The timber stand under the robot must not rack lengthwise when the arm brakes. Each long side gets a stiffener; this one is for the far side. Measure from the floor and from the outer side of the leg at the arm's end.

The legs are 70 mm square, at 0 to 70 and 960 to 1,030 mm, and end at 805 mm. A 70 mm top rail runs between them, flush with their tops. The arm's axis is at 250 mm. Its peak moment of 157 N m is shared by the two sides. A shelf's upper face lies at 142 mm, level with the legs' outer faces, and instruments are loaded onto it from this side, so leave a wide opening. The stand top overhangs the legs by 16 mm. It is used indoors, in plain view. Thirty a year.

A sheet screwed over legs and rail stiffens the corners directly, which loose braces would do less neatly. I rout it from one piece of 12 mm birch plywood and varnish it.

The shape is a gate. Strips 75 and 60 mm wide run down the legs, and a deep band joins them along the top. The band's lower edge slants: it is 275 mm deep at the arm's end, about 234 under the arm's axis, and only 70 at the other end. The stiffness is therefore where the moment enters, and the shelf stays open over 871 mm.

The two inner corners are rounded to 56 mm, as a sharp one would start a crack. The lower ends stop at 143 mm, just above the shelf. The sheet ends 24 mm short of the far leg's outer side.

Ten countersunk 5 x 50 mm screws hold it, three in each leg and four in the top rail. At 12 mm thick it stays 4 mm inside the stand top's edge.

The part in FreeCAD (millimetres):

```python
"""Far side frame.

It is drawn as the near side's frame, and mirrored at the end. In the finished part x = 0 is the arm's axis, and the outer side of the leg at the arm's end lies at x = 250;
y is the height above the floor, and z = 0 lies on the legs' outer faces.
"""

import FreeCAD as App
import Part
from FreeCAD import Vector

STAND_H = 820  # mounting face above the floor
X, Z = Vector(1, 0, 0), Vector(0, 0, 1)

LEG = 70
RAIL_H = 60
RAIL_Z = 100
PLY = 12
TOP_T = 15
WOOD_D = 5
RAIL_TOP = RAIL_Z + RAIL_H / 2
STAND_X, FRAME_TOP = (-215, 745), STAND_H - TOP_T  # the middles of the legs
APRON_LINE, APRON_R, APRON_END = ((-175, 530), (696, 735)), 56, 756  # the slanted edge of the side frames
FRAME_SCREW_IN, FRAME_SCREW_Z = 12, (200, 440, 680)
BEARER_Z = FRAME_TOP - LEG / 2
FRAME_SPOTS = [(x + way * FRAME_SCREW_IN, z) for x, way in zip(STAND_X, (1, -1)) for z in FRAME_SCREW_Z] + [(x, BEARER_Z) for x in (-50, 50, 230, 560)]


def panel(outline, thick, screws):
    """A plywood board on z = 0, countersunk for its screws."""
    points = [Vector(x, y, 0) for x, y in outline]
    board = Part.Face(Part.makePolygon(points + points[:1])).extrude(Z * thick)
    hole_r, head_r = WOOD_D / 2 + 0.25, WOOD_D + 0.25
    for x, y in screws:
        hole = Part.makeCylinder(hole_r, thick + 2, Vector(x, y, -1))
        sink = Part.makeCone(0, head_r, head_r, Vector(x, y, thick - head_r))  # 90 degrees
        board = board.cut(hole).cut(sink)
    return board


def side_frame():
    (x0, z0), (x1, z1), left, low = *APRON_LINE, STAND_X[0] - LEG / 2, RAIL_TOP + PLY + 1
    outline = [(left, low), (x0, low), (x0, z0), (x1, z1), (x1, low), (APRON_END, low), (APRON_END, FRAME_TOP), (left, FRAME_TOP)]
    board = panel(outline, PLY, FRAME_SPOTS)
    middles = [Vector(x, z, PLY / 2) for x, z in APRON_LINE]
    corners = [e for e in board.Edges if any(e.CenterOfMass.distanceToPoint(m) < 0.01 for m in middles)]
    return board.makeFillet(APRON_R, corners)


result = side_frame().mirror(Vector(0, 0, 0), X)
Part.show(result)
```
